Thrust tries to pull our drone's propeller up off its motor, and this cap keeps it down. The carbon hub is 37 mm across and 10 mm thick, with a 10 mm bore and four M3 clearance holes on a 23 mm circle; the threads are in the motor below. The motor's own pilot fills the lower 5 mm of the bore. Thrust is 66 N, peak torque 2.5 N·m and top speed 3,200 rpm. Nothing should stand proud on top, and the cap must run true without adjustment. Crews take it off in the field. Count on 40 a year.

The cap spreads four screws' pull over the carbon hub, so it is a plain disc, 33 mm across and 3 mm thick, 2 mm inside the hub's rim all round.

A 9.95 mm pilot centres it in the hub's 10 mm bore. It is 3 mm long and so stays 2 mm clear of the motor's pilot; if they met, the cap would clamp the motor and not the propeller.

Countersunk M3 screws leave the top flush. Their 6.8 mm sinks go 1.8 mm deep, which leaves 1.2 mm of the disc under the cone. The load is small: 66 N is 16.5 N a screw, and 2.5 N·m at 11.5 mm radius is 54 N a screw, most of it taken by friction under the clamped hub.

Disc, pilot and the 7 mm centre hole are turned from 6061 bar, so they share one axis. The screw holes are drilled in a jig.

CAD program (FreeCAD, mm):

```python
"""Propeller cap."""

from math import cos, radians, sin
import FreeCAD as App
import Part
from FreeCAD import Vector

M3_HOLE = 3.2
EDGE = 0.3  # lead-in chamfers and broken edges
PROP_PCD = 23
CAP_D, CAP_T, CAP_HOLE, CAP_PILOT_D, CAP_PILOT_H, CAP_SINK = 33, 3, 7, 9.95, 3, 6.8


def circle_of(diameter, start=45):
    return [(diameter / 2 * cos(radians(a)), diameter / 2 * sin(radians(a))) for a in range(start, start + 360, 90)]


def rims(part, radius, *heights):
    """The round edges of that radius at those heights."""
    return [e for e in part.Edges if isinstance(e.Curve, Part.Circle)
            and abs(e.Curve.Radius - radius) < 1e-3 and any(abs(e.Curve.Center.z - z) < 1e-3 for z in heights)]


cap = Part.makeCylinder(CAP_D / 2, CAP_T)
pilot = Part.makeCylinder(CAP_PILOT_D / 2, CAP_PILOT_H, Vector(0, 0, -CAP_PILOT_H))  # centres in the propeller's 10 mm bore
cap = cap.fuse(pilot).removeSplitter()
cap = cap.makeChamfer(EDGE, rims(cap, CAP_D / 2, 0, CAP_T) + rims(cap, CAP_PILOT_D / 2, -CAP_PILOT_H))

bottom, height = -CAP_PILOT_H, CAP_PILOT_H + CAP_T
cap = cap.cut(Part.makeCylinder(CAP_HOLE / 2, height, Vector(0, 0, bottom)))
for x, y in circle_of(PROP_PCD):
    cap = cap.cut(Part.makeCylinder(M3_HOLE / 2, height, Vector(x, y, bottom)))
    # 90 degree countersink: as deep as its radius
    cap = cap.cut(Part.makeCone(CAP_SINK / 2, 0, CAP_SINK / 2, Vector(x, y, CAP_T), Vector(0, 0, -1)))

result = cap
Part.show(result)
```
